Design the front arm of a quadcopter that is hired out and often crashed. It holds one motor and must come out at the field while the boards stay mounted.

Measure x along the arm from a board screw (M3), which stays in place. Two plates 5 mm apart clamp the root. It sits in a notch 13.6 mm wide, with its floor at x = −3.55 and 1.3 mm corner radii. M3 clamping screws pass at x = 7.2 and 14.6.

The motor's axis is at x = 84.6. Its four M3 screws lie on a 16 mm circle, at 45° to the arm, and its shaft end needs a 7 mm hole. It lifts 16 N.

A soft guard snaps into a triangular opening beyond the motor: corners 9.8 mm past the axis and 5.4 mm to each side, and 19.4 mm past it on the centre line, all 1.3 mm radius. Its barb needs a 1 mm chamfer on top.

Yearly need: 3,000, and spares must be cheap.

An arm that breaks often should be a flat piece with no tooling, so I rout it from 5 mm carbon-epoxy laminate with 0/90 plies, which fills the gap between the plates. It is cut with half the fibres running along the arm, and wet, because its dust is harmful and conducts electricity.

The root is 13.5 mm wide, for 0.05 mm play a side in the notch. A 3.4 mm slot, open at the end, lets the arm slide off the board screw. The clamping holes are 3.1 mm, closer than usual, because their play lets the motor swing.

The weakest section is at the outer clamping hole, where 10.4 mm of width is left: 16 x 70 / (10.4 x 5² / 6) = 26 MPa. Phenolic laminate is cheaper, but bears only about 100 MPa in bending, which leaves a margin for flight but not for a hard crash. The arm would break at 16 x 100 / 26 = 62 N on the motor, less than four times its lift, and this aircraft is often crashed. The carbon-epoxy bears about 500 MPa, or some 310 N on the motor. The worst crashes will still break an arm, so spares are needed all the same.

Past x = 20 the load falls, and the shank narrows to 11 mm by x = 40. It widens to about 24 mm round the motor screws, then runs to a point beyond the guard's opening. The upper outer edges are chamfered 0.4 mm.

CAD program (build123d, mm):

```python
"""Front arm."""

import math
from build123d import *

ARM_T = 5  # carbon-epoxy laminate, 0/90 plies, half the fibres along the arm
CARBON_CHAMFER = 0.4
M3_HOLE = 3.2


def paired(*places):
    """Each place and its mirror image across the centre plane."""
    return [(side * x, y) for x, y in places for side in (1, -1)]


def square(y, pitch):
    """A square hole pattern on the centre line."""
    return paired((pitch / 2, y - pitch / 2), (pitch / 2, y + pitch / 2))


STACK_Y = -23
STACK_PITCH = 30.5
STACK_SCREWS = square(STACK_Y, STACK_PITCH)
MOTORS = {"front": (95, -66.5), "rear": (92, 66.5)}  # 229.5 across the diagonal
ROOTS = {"front": STACK_SCREWS[0], "rear": STACK_SCREWS[2]}
ARM_LENGTH = {end: math.dist(ROOTS[end], MOTORS[end]) for end in MOTORS}
ROOT_W, SHANK_W = 13.5, 11
ROOT_TAIL = 3.5  # how far the fork reaches past the stack screw
ROOT_CORNER = 1.5  # leads the root into the key's notch
ROOT_SCREWS, ROOT_HOLE = (7.2, 14.6), 3.1  # from the stack screw, in close holes
ROOT_RUN, SHANK_START = 20, 40
MOTOR_CIRCLE = 16  # the "16 x 16" face of a 2207 motor: four M3, opposite ones 16 apart
MOTOR_RELIEF = 7
PAD_NECK, PAD_TIP = -17, 24
PAD_SHOULDER, PAD_WAIST, PAD_HORN = (-9, 12), (-1, 10.4), (6.5, 12.4)
PAD_WINDOW = [(9.8, -5.4, 1.3), (19.4, 0, 1.3), (9.8, 5.4, 1.3)]
WINDOW_CHAMFER = 1  # takes the barb of the tip guard's peg
COUNTERSINK_D = 6.72  # head of ISO 10642 M3


def rounded(corners, plane=Plane.XY, grow=0):
    """A closed outline through (x, y, corner radius)."""
    with BuildSketch() as sketch:
        Polygon(*[c[:2] for c in corners], align=None)
        for x, y, radius in corners:
            if radius:
                fillet(sketch.vertices().sort_by_distance((x, y, 0))[0], radius)
        if grow:
            offset(amount=grow)
    face = sketch.face()
    return plane * (face if face.normal_at().Z > 0 else -face)


def lengthwise(half):
    """The corners of an outline that is symmetric about the x axis; half runs toward +x."""
    return [*[(x, -y, r) for x, y, r in half if y], *reversed(half)]


def motor_holes(x=0):
    return [(x + u * MOTOR_CIRCLE / 8 ** 0.5, v * MOTOR_CIRCLE / 8 ** 0.5) for u in (1, -1) for v in (1, -1)]


def carbon_plate(edge, windows, holes, thickness, countersunk=(), window_chamfer=0, chamfer_below=False):
    with BuildPart() as plate:
        extrude(rounded(edge), amount=thickness)
        chamfer(plate.faces().sort_by(Axis.Z)[-1].edges(), CARBON_CHAMFER)
        if chamfer_below:
            chamfer(plate.faces().sort_by(Axis.Z)[0].edges(), CARBON_CHAMFER)
        for window in windows:
            extrude(rounded(window), amount=thickness, mode=Mode.SUBTRACT)
        if window_chamfer:
            chamfer(plate.faces().sort_by(Axis.Z)[-1].inner_wires().edges(), window_chamfer)
        for diameter, places in holes:
            with Locations(*places):
                Hole(diameter / 2)
        for x, y in countersunk:
            with Locations((x, y, thickness)):
                CounterSinkHole(M3_HOLE / 2, COUNTERSINK_D / 2, counter_sink_angle=90)
    return plate.part


end = "front"

length = ARM_LENGTH[end]
half = [(M3_HOLE / 2 + 0.1, M3_HOLE / 2 + 0.1, 1.3), (-ROOT_TAIL, M3_HOLE / 2 + 0.1, 0.8), (-ROOT_TAIL, ROOT_W / 2, ROOT_CORNER), (ROOT_RUN, ROOT_W / 2, 30), (SHANK_START, SHANK_W / 2, 30),
        (length + PAD_NECK, SHANK_W / 2, 8), *[(length + u, v, r) for (u, v), r in ((PAD_SHOULDER, 3), (PAD_WAIST, 8), (PAD_HORN, 3))], (length + PAD_TIP, 0, 2)]
window = [(length + u, v, r) for u, v, r in PAD_WINDOW]
holes = [(ROOT_HOLE, [(along, 0) for along in ROOT_SCREWS]), (M3_HOLE, motor_holes(length)), (MOTOR_RELIEF, [(length, 0)])]

result = carbon_plate(lengthwise(half), [window], holes, ARM_T, window_chamfer=WINDOW_CHAMFER)
```
